Between a robot's elbow joint and its forearm the line of the arm turns through 90°. Design the link that does it, 600 a year. Datum: the crossing of the two axes, y and z.

- Elbow joint: flange 85.9 mm across, 6 mm thick, seats at y = -34.5, facing -y. Ten M4 screws on a 74 mm circle reach 7.2 mm in. A radial M3 screw on the -z side fixes the angle.
- Forearm: flange 69.9 mm across, 6 mm thick, seats at z = 46, facing +z. Ten M3 screws on a 60 mm circle reach 5.5 mm in. Its radial M3 screw is on the +y side.
- On both, the ten screws stand every 30° from the radial screw, leaving out that place and the one opposite.
- Four wires run through from one flange to the other.

The elbow applies 117 N m at peak. Mass counts, since the shoulder lifts it. Splashes occur.

The part has to be light, hollow and closed, with two machined faces at right angles. I cast it in A356 in a gravity die. The hollow is about 81 mm across inside openings of 60 and 48 mm, so a metal core could not be drawn; a sand core makes it.

The outside is a 91 mm barrel with a domed end, blending to 75 mm at the forearm. Walls are 5 mm.

Behind each flange seat is an 11 mm deck. An M4 hole, 8.5 mm of thread with its drill point, is 10.3 mm deep, so the screw holes end 0.7 mm short of the hollow. A sand core can shift that far; a drill point that then shows through costs no thread. Each flange lies in a 6 mm deep recess, 86 or 70 mm across, whose rim takes the radial screw on a small spot face.

The wires pass through the two openings. The seats are machined after casting and the outside is powder coated.

The part in build123d (millimetres):

```python
"""Elbow bend."""

import math
from collections import namedtuple
from dataclasses import dataclass
from build123d import *

WRIST_SPACING = 102.5
WRIST_OFFSET = 119
EFFICIENCY, AMPERE_TORQUE = 0.7, 16.5       # of a reducer; N m at the joint, before losses, for each ampere in a winding that turns the joint at 180 degrees a second on 48 V
FLANGE_T = 6                # flange, and the recess that takes it
GAP = 11.5
COUPLING_ANGLES = [a for a in range(30, 360, 30) if a != 180]
COUPLING_THREAD, POSITION_HOLE = 8.5, 3.1
POSITION_SEAT, POSITION_SUNK = 6, 0.5
PITCH = {2: 0.4, 2.5: 0.45, 3: 0.5, 4: 0.7, 5: 0.8, 6: 1, 8: 1.25, 10: 1, 14: 0.75, 15: 1, 20: 1.5}   # fine from M10: sockets and shaft nuts
DRILL_POINT = 140


@dataclass(eq=False)
class Module:
    """A joint: origin where barrel and branch cross, +z toward the cap, +x along the branch."""
    name: str
    d: float            # housing, at its output end
    front: float        # to the housing's output edge
    branch: float       # to the end of the branch
    rim: float          # to the middle of the slanted rim
    deck: float         # seat of the rear bearing flange
    screw: float        # coupling screws
    screw_circle: float
    post_r: float       # cap standoffs
    gear: int           # strain wave size: its pitch circle in tenths of an inch
    ratio: int
    gear_l: float       # short cup and crossed roller bearing together
    race: float         # width of that bearing
    hub: float          # output hub
    hub_screw: float
    hub_screws: int
    hub_circle: float
    gear_screws: int
    rotor_d: float
    rotor_bore: float
    brake_room: float
    spring_turns: int   # nested in the brake's wave spring
    nipple: float       # bore of the sleeve round the bus wires, a tenth over their bundle
    tube_d: float       # the arm tube that couples to this size
    tube_gap: float
    tube_collar: float
    motor_torque: float     # N m without end
    gear_torques: tuple     # N m of a short-cup gear set of this size: for its life at 2000 rpm, its limit without end, repeated peak

    def __post_init__(self):
        self.barrel, self.bead, self.branch_d, self.skirt = self.d + 1.4, self.d + 3.4, self.d - 1, self.d - 3.3
        self.mouth, self.bore, self.stator, self.pilot = self.d - 3, self.d - 6, self.d - 16, self.d - 20
        self.gear_circle, self.cover_circle = self.d - 12, self.d - 11
        self.seat = self.branch - FLANGE_T
        self.face = -self.front - GAP - FLANGE_T
        self.gear_front, self.pitch = self.face + HUB_L + 2, self.gear * 2.54
        self.gear_pilot = round(self.pitch + 6.5)
        self.shoulder = self.gear_front + self.gear_l + FRONT_FLANGE_T
        self.stack = (self.shoulder + 12, self.deck - 8)
        self.top = self.deck + COVER_TOP + POST_L + CAP_WALL + CAP_RECESS
        self.board_d = self.d - 8
        self.amps = round(self.motor_torque * self.ratio / AMPERE_TORQUE, 1)
        self.rated, self.peak = min(round(self.motor_torque * self.ratio * EFFICIENCY), self.gear_torques[1]), self.gear_torques[2]


CAP_WALL = 2
CAP_RECESS = 3
POST_L = 30
FRONT_FLANGE_T = 3
HUB_L = 12
COVER_TOP = 12
LARGE = Module("Large", d=92, front=52.5, branch=57, rim=38.5, deck=20, screw=4, screw_circle=74, post_r=38, gear=25, ratio=120, gear_l=29, race=11, hub=60, hub_screw=5, hub_screws=8,
               hub_circle=46, gear_screws=12, rotor_d=44, rotor_bore=30, brake_room=64, spring_turns=3, nipple=4.7, tube_d=70, tube_gap=8, tube_collar=1.5, motor_torque=0.9, gear_torques=(47, 75, 117))
SMALL = Module("Small", d=76, front=41.5, branch=49.5, rim=32, deck=15, screw=3, screw_circle=60, post_r=30.5, gear=17, ratio=100, gear_l=24, race=10, hub=48, hub_screw=4, hub_screws=8,
               hub_circle=36, gear_screws=6, rotor_d=34, rotor_bore=22, brake_room=50, spring_turns=1, nipple=4, tube_d=60, tube_gap=7, tube_collar=3.5, motor_torque=0.3, gear_torques=(16, 27, 37))
CAST_STOCK = 1.5
SHOULDER_OFFSET = LARGE.front + GAP + LARGE.branch
ELBOW_OFFSET = SHOULDER_OFFSET + WRIST_SPACING - WRIST_OFFSET
ELBOW_SIDE, ELBOW_TOP, ELBOW_WALL, ELBOW_DECK = ELBOW_OFFSET - LARGE.front - GAP, 52, 5, 11


def polar(r, angle):
    return r * math.cos(math.radians(angle)), r * math.sin(math.radians(angle))


def tan(angle):
    return math.tan(math.radians(angle))


def on_circle(r, angles):
    return [polar(r, a) for a in angles]


def top_at(z):
    return Plane.XY.offset(z)


def contour(*corners):
    """A turned contour as (diameter, z), z rising; a third value chamfers that corner. At the two ends a negative one opens a bore."""
    points = []
    for k, (d, z, *edge) in enumerate(corners):
        if not edge:
            points.append((d, z))
        elif k == 0:
            points += [(d - 2 * edge[0], z), (d, z + abs(edge[0]))]
        elif k == len(corners) - 1:
            points += [(d, z - abs(edge[0])), (d - 2 * edge[0], z)]
        else:
            for other in (corners[k - 1], corners[k + 1]):
                share = edge[0] / math.hypot((other[0] - d) / 2, other[1] - z)
                points.append((d + (other[0] - d) * share, z + (other[1] - z) * share))
    return points


def half_section(outside, inside=None, plane=Plane.XZ):
    """The section to revolve, from an outer and an inner contour."""
    inside = inside or [(0, outside[0][1]), (0, outside[-1][1])]
    with BuildSketch(plane) as section:
        Polygon(*[(d / 2, z) for d, z in [*outside, *reversed(inside)]], align=None)
    return section.sketch


def turned(outside, inside=None):
    with BuildPart() as piece:
        revolve(half_section(outside, inside), Axis.Z)
    return piece.part


Holes = namedtuple("Holes", "name kind face spots d depth")


def pilot(holes):
    """Diameter and full depth of the drill that goes before a tap or reamer."""
    if "tap" in holes.kind:
        return holes.d - PITCH[holes.d], holes.depth + 1.5 * PITCH[holes.d] + 0.1
    return round(holes.d - 0.2, 1), holes.depth + 0.6


def drill(table):
    """Cuts a table of holes in the part being built."""
    for holes in table:
        d, depth = holes.d, holes.depth
        if holes.kind == "sink":
            shape = [(0.2, 0.1 - d / 2), (d + 1, 0.5)]
        elif holes.kind.startswith("blind"):
            core, deep = pilot(holes)
            shape = [(0.2, -deep - core / 2 / tan(DRILL_POINT / 2)), (core, -deep), (core, -depth), (d, -depth), (d, 0)]
        else:
            shape = [(d, -depth), (d, 0)]
        cutter = turned(shape)
        with Locations(holes.face):
            with Locations(*holes.spots):
                add(cutter, mode=Mode.SUBTRACT)


CENTRE = [(0, 0)]


def position_face(m, seat):
    """Under the position screw's head; its x points to the rim."""
    return Plane(seat.from_local_coords((m.branch_d / 2 - POSITION_SUNK, 0, FLANGE_T / 2)), seat.z_dir, seat.x_dir)


def position_seat(m, seat):
    """A spot face that runs out over the rim."""
    with BuildPart() as cut:
        with BuildSketch(position_face(m, seat)):
            with Locations((FLANGE_T / 2, 0)):
                SlotCenterToCenter(FLANGE_T, POSITION_SEAT)
        extrude(amount=2)
    return cut.part


def socket_holes(m, seat, kind="blind tap"):
    """Holes of the side that takes a flange."""
    return [Holes("coupling screws", kind, seat, on_circle(m.screw_circle / 2, COUPLING_ANGLES), m.screw, COUPLING_THREAD),
            Holes("position screw", "drill", position_face(m, seat), CENTRE, POSITION_HOLE, 2.5)]


def recess(m):
    return contour((m.bore, 0), (m.bore, FLANGE_T, -0.4))


ELBOW_SIDE_SEAT = Plane((0, FLANGE_T - ELBOW_SIDE, 0), (0, 0, -1), (0, -1, 0))
ELBOW_TOP_SEAT = Plane((0, 0, ELBOW_TOP - FLANGE_T), (0, 1, 0), (0, 0, 1))
ELBOW_SEATS = (LARGE, ELBOW_SIDE_SEAT), (SMALL, ELBOW_TOP_SEAT)


def elbow_body(inset, side, top):
    r = LARGE.branch_d / 2 - inset
    with BuildPart() as body:
        with BuildSketch(Plane.XY.rotated((0, 90, 0))):
            with BuildLine():
                dome = CenterArc((0, 0), r, 0, 90)
                Polyline(dome @ 1, (0, -side - 20), (r, -side - 20), dome @ 0)
            make_face()
        revolve(axis=Axis.Y)
        revolve(half_section([(2 * r - 1, 2), (SMALL.branch_d - 2 * inset, ELBOW_TOP - 2), (SMALL.branch_d - 2 * inset, ELBOW_TOP + 5)], plane=Plane.YZ), Axis.Z)
        split(bisect_by=Plane.XZ.offset(side), keep=Keep.BOTTOM)
        split(bisect_by=top_at(top), keep=Keep.BOTTOM)
    return body.part


def elbow_core(prints=1):
    """The hollow as cast, running out past both faces"""
    with BuildPart() as core:
        add(elbow_body(ELBOW_WALL, ELBOW_SIDE - FLANGE_T - ELBOW_DECK, ELBOW_TOP - FLANGE_T - ELBOW_DECK))
        for m, seat in ELBOW_SEATS:
            add(seat * turned([(m.hub, -ELBOW_DECK - 4), (m.hub, CAST_STOCK), (m.bore - 3, CAST_STOCK), (m.bore - 3, FLANGE_T + CAST_STOCK + prints)]))
    return core.part


ELBOW_HOLES = socket_holes(LARGE, ELBOW_SIDE_SEAT) + socket_holes(SMALL, ELBOW_TOP_SEAT)

with BuildPart() as elbow:
    add(elbow_body(0, ELBOW_SIDE, ELBOW_TOP))
    add(elbow_core(), mode=Mode.SUBTRACT)
    for m, seat in ELBOW_SEATS:
        add(seat * turned(recess(m)), mode=Mode.SUBTRACT)
        add(position_seat(m, seat), mode=Mode.SUBTRACT)
    drill(ELBOW_HOLES)

result = elbow.part
```
